- Holds one end of a toothed belt on the carriage of a linear unit, and stops the carriage at the end of its travel.
- Datum: x from the carriage's middle outward, z from the top of the carriage core's foot, on which the lock lies.
- Belt: 5 mm round-tooth pitch, 25 mm wide, 1.74 mm thick without its 2.06 mm teeth, teeth down. Pitch line at z = 4.8; first tooth at x = 37. Pull up to 1,600 N.
- A flat plate, 75 x 40 x 2.5 mm, covers the belt from x = 34.5. Its eight M3 screws are at x = 39.5, 59.5, 84.5 and 104.5, y = ±16.
- Core: upright face at x = 25; two 4 mm dowels at x = 29.5, y = ±6.5, and an M4 thread between them.
- Two rubber buffers, 12.5 mm in diameter, at y = ±9.5, z = -7.5, meet it at x = 98 with up to 800 N. If they give way, it must touch the end plate before the carriage's cover, whose nose is at x = 109, touches the housing.
- Room: 42 mm wide up to z = 9.2, with an opening 20 mm wide in the roof above; 38 mm wide below z = -1, down to the rail's top at z = -15; a guide block ends at x = 66.7.
- 1,000 a year.

The pull of 1,600 N has to go from soft belt teeth into two dowels within 9 mm of height. I mill the lock from 7075-T6, since its M3 threads are only 5.9 mm deep.

Fifteen cross grooves at 5 mm pitch take the teeth, at most 107 N each. The belt lies in a channel 25.4 mm wide and 1.64 mm deep, 0.1 mm less than its thickness. The plate therefore comes down on metal ledges and nips the belt by a fixed amount. The screws stand in those ledges, between grooves and clear of the belt.

Under the grooves 2.1 mm of metal is left. With the ledges, that section takes about 13 MPa of plain tension, and some 50 MPa of bending, as the belt pulls 2.8 mm above its middle.

A heel 33 mm wide and 11 mm thick hangs 14 mm down to meet both buffers. At 800 N on a 9.5 mm arm the grooved section beside it bends at about 90 MPa, which 7075-T6 stands. The nose ends at x = 110, 1 mm beyond the cover, so metal meets metal first.

The model, in FreeCAD:

```python
"""Belt lock. Here z counts from the underside of the unit's body: the brief's z = 0 lies at z = 48."""

import math
import FreeCAD as App
import Part
from FreeCAD import Vector

UP = Vector(0, 0, 1)


def both(*values):
    return [side * value for value in values for side in (-1, 1)]


CLEARANCE = {2: 2.4, 2.5: 2.9, 3: 3.4, 4: 4.5, 5: 5.5, 6: 6.6}  # ISO 273 medium holes
DOWEL_PLAY = 0.02  # in the piece that is lifted off
PROFILE_PLAY = 0.3  # a side, where one profile lies in another


class Belt:
    """Size 60 unit with a toothed belt."""

    # body
    height, length = 60, 366
    # carriage core
    foot_top = 48
    tower_l = 50
    # carriage top and covers
    top_l = 174
    cover_l = 22
    # end housings
    buffer = (12.5, 20, 4, 10)  # diameter, length, thread, stud
    travel = 65  # each way from the middle to the buffers


BELT_PITCH = 5
BELT_W = 25
BELT_BACK, BELT_LAND = 1.17, 0.57  # outside and inside the pitch line
TOOTH_H = 2.06
FIRST_TOOTH, GRIPPED = 37, 15  # from the carriage's middle; teeth in each lock, which bear at most 107 N each
GRIP_XS = [FIRST_TOOTH + k * BELT_PITCH for k in range(GRIPPED)]
GRIP_D, GRIP_H, GRIP_CHAMFER, GRIP_RUN_OUT = 3, TOOTH_H + 0.05, 0.3, 4  # the gaps for those teeth
BELT_END = FIRST_TOOTH - BELT_PITCH / 2
BELT_Z = 52.8  # the pitch line in the locks; it lies below the pulleys' tops, so that the clamp plates clear the body's roof
LAND_Z, LEDGE_Z = BELT_Z - BELT_LAND, BELT_Z + BELT_BACK - 0.1  # a plate is screwed down on the ledges, and nips the belt by 0.1
LOCK_W, LOCK_CHANNEL = 40, (BELT_W + 0.4, 1.5)  # the channel's width and corner radius
LOCK_START = Belt.tower_l / 2 + PROFILE_PLAY
LOCK_END = Belt.top_l / 2 + Belt.cover_l + 1  # its nose meets the end plate before the cover can meet the housing
TAB_END, TAB_Z = BELT_END - 1, 54.5
LOCK_X, LOCK_SCREW = 29.5, (4, 12)
LOCK_DOWELS, LOCK_DOWEL = [(LOCK_X, y) for y in both(6.5)], (4, 16)  # they take the belt's pull, and stand proud for pliers
HEEL, HEEL_END = (11, 33, 14), Belt.length / 2 - Belt.travel - Belt.buffer[1]  # it strikes the buffers
BELT_PLATE = (GRIPPED * BELT_PITCH, LOCK_W, 2.5)
BELT_PLATE_X = BELT_END + BELT_PLATE[0] / 2
BELT_SCREWS, BELT_SCREW = [(x, y) for x in both(12.5, 32.5) for y in both(16)], (3, 8)  # beside the belt


def hole(d, depth, x, y, z):
    """A cylinder that goes down from the given point."""
    return Part.makeCylinder(d / 2, depth, Vector(x, y, z - depth))


def clamp_screw_places():
    return [(BELT_PLATE_X + x, y) for x, y in BELT_SCREWS]


def tooth_gap():
    """It lies across the lock's channel, and runs out in the ledges."""
    r, out = GRIP_D / 2, GRIP_RUN_OUT / 2
    middle, top = r - GRIP_H, TAB_Z - LAND_Z
    bottom = Vector(0, 0, -GRIP_H)
    side = [(r, middle), (r, -GRIP_CHAMFER), (out, out - r - GRIP_CHAMFER), (out, top)]
    right = [Vector(x, 0, z) for x, z in side]
    left = [Vector(-x, 0, z) for x, z in side[::-1]]

    arc = Part.Arc(left[-1], bottom, right[0]).toShape()
    section = Part.Face(Part.Wire([arc] + Part.makePolygon(right + left).Edges))
    gap = section.extrude(Vector(0, BELT_W, 0))
    gap.translate(Vector(0, -BELT_W / 2, 0))

    # half a turn of the half section rounds off each end
    on_arc = Vector(r * math.sqrt(0.5), 0, middle - r * math.sqrt(0.5))
    arc = Part.Arc(bottom, on_arc, right[0]).toShape()
    lines = Part.makePolygon(right + [Vector(0, 0, top), bottom]).Edges
    end = Part.Face(Part.Wire([arc] + lines)).revolve(Vector(0, 0, 0), UP, 180)
    ends = [
        end.translated(Vector(0, BELT_W / 2, 0)),
        end.rotated(Vector(0, 0, 0), UP, 180).translated(Vector(0, -BELT_W / 2, 0)),
    ]
    return gap.multiFuse(ends).removeSplitter()


u, length, (channel_w, channel_r) = Belt, LOCK_END - LOCK_START, LOCK_CHANNEL

lock = Part.makeBox(length, LOCK_W, TAB_Z - u.foot_top, Vector(LOCK_START, -LOCK_W / 2, u.foot_top))
heel = Part.makeBox(*HEEL, Vector(HEEL_END - HEEL[0], -HEEL[1] / 2, u.foot_top - HEEL[2]))
lock = lock.fuse(heel).removeSplitter()

lock = lock.cut(Part.makeBox(length, LOCK_W, u.height, Vector(TAB_END, -LOCK_W / 2, LEDGE_Z)))

channel = Part.makeBox(length, channel_w, LEDGE_Z - LAND_Z, Vector(TAB_END, -channel_w / 2, LAND_Z))
channel = channel.makeFillet(channel_r, [e for e in channel.Edges if e.BoundBox.ZLength > 1])
lock = lock.cut(channel)

gap = tooth_gap()
lock = lock.cut([gap.translated(Vector(x, 0, LAND_Z)) for x in GRIP_XS])

holes = [hole(BELT_SCREW[0], LEDGE_Z - u.foot_top, x, y, LEDGE_Z) for x, y in clamp_screw_places()]
holes.append(hole(CLEARANCE[LOCK_SCREW[0]], TAB_Z - u.foot_top, LOCK_X, 0, TAB_Z))
holes += [hole(LOCK_DOWEL[0] + DOWEL_PLAY, TAB_Z - u.foot_top, x, y, TAB_Z) for x, y in LOCK_DOWELS]
lock = lock.cut(holes).removeSplitter()

result = lock
Part.show(result)
```
